- The part carries two caster wheels at the back of a robot and rocks about a lengthwise pin, so that all the wheels stay on the ground.
- Datum: the pin's axis, at the middle of the beam.
- A steel pivot sleeve, 24.8 outside and 36 long, passes through it from front to back.
- Caster housings: upright steel tubes of 56 diameter, centred 258 to each side, from 18 below the datum to 40 above.
- Two frame plates stand 41.2 apart, one before and one behind the beam.
- Rubber buffers, 30 in diameter and 88 to each side, have their tops 25 below the datum. They must end the rocking at 5 to 6 degrees.
- Load: 650 N on the casters together, at worst all on one. Each wheel trails 70 from its housing's axis and can swing out sideways.
- Wet, muddy. 150 a year.

A caster that has swung out meets the ground 328 mm from the pivot. With all 650 N on it, the moment at the pivot is 650 x 0.328 = 213 N m, just where the beam is bored.

I take 30 x 30 x 3 mm S235 tube, sawn and drilled. The 25 mm hole for the sleeve removes most of both side walls but leaves the top and bottom, with about 1.55 cm³. That gives 137 MPa, under the yield of 235. At 30 mm wide, the tube leaves 5.6 mm to each frame plate.

Its underside lies 10 mm above the buffers, and its edge meets theirs at about 5.5 degrees. Both ends are coped to a 28.1 mm radius, so they fit round the housings for welding.

Sleeve and housings close each half of the tube. A 4 mm hole underneath, 170 mm from the middle, lets it vent during welding and drain afterwards.

The part in CadQuery (millimetres):

```python
"""Rear beam. Its ends are coped to the swivel housings."""

import math
import cadquery as cq

SIDES = (-1, 1)  # left, right
TUBE = 30
TAIL_WALL = 3
SWIVEL_Y = 258
SLEEVE_D = 25
SWIVEL_D = 56


def make_tube(length, wall):
    inside = TUBE - 2 * wall
    bore = cq.Workplane("XY").box(length, inside, inside).edges("|X").fillet(wall)
    return cq.Workplane("XY").box(length, TUBE, TUBE).edges("|X").fillet(2 * wall).cut(bore)


BEAM_HALF = SWIVEL_Y - math.sqrt((SWIVEL_D / 2) ** 2 - (TUBE / 2 - 1) ** 2)
BEAM_VENT_D, BEAM_VENT_Y = 4, 170  # each half is welded shut, and breathes and drains through its underside

sleeve_hole = cq.Workplane("XZ").circle(SLEEVE_D / 2).extrude(TUBE, both=True)
vents = (
    cq.Workplane("XY", origin=(0, 0, -TUBE / 2))
    .pushPoints([(k * BEAM_VENT_Y, 0) for k in SIDES])
    .circle(BEAM_VENT_D / 2)
    .extrude(TUBE / 2)
)
copes = (
    cq.Workplane("XY")
    .pushPoints([(k * SWIVEL_Y, 0) for k in SIDES])
    .circle(SWIVEL_D / 2 + 0.1)
    .extrude(TUBE, both=True)
)

result = make_tube(2 * BEAM_HALF, TAIL_WALL).cut(sleeve_hole).cut(vents).cut(copes)
```
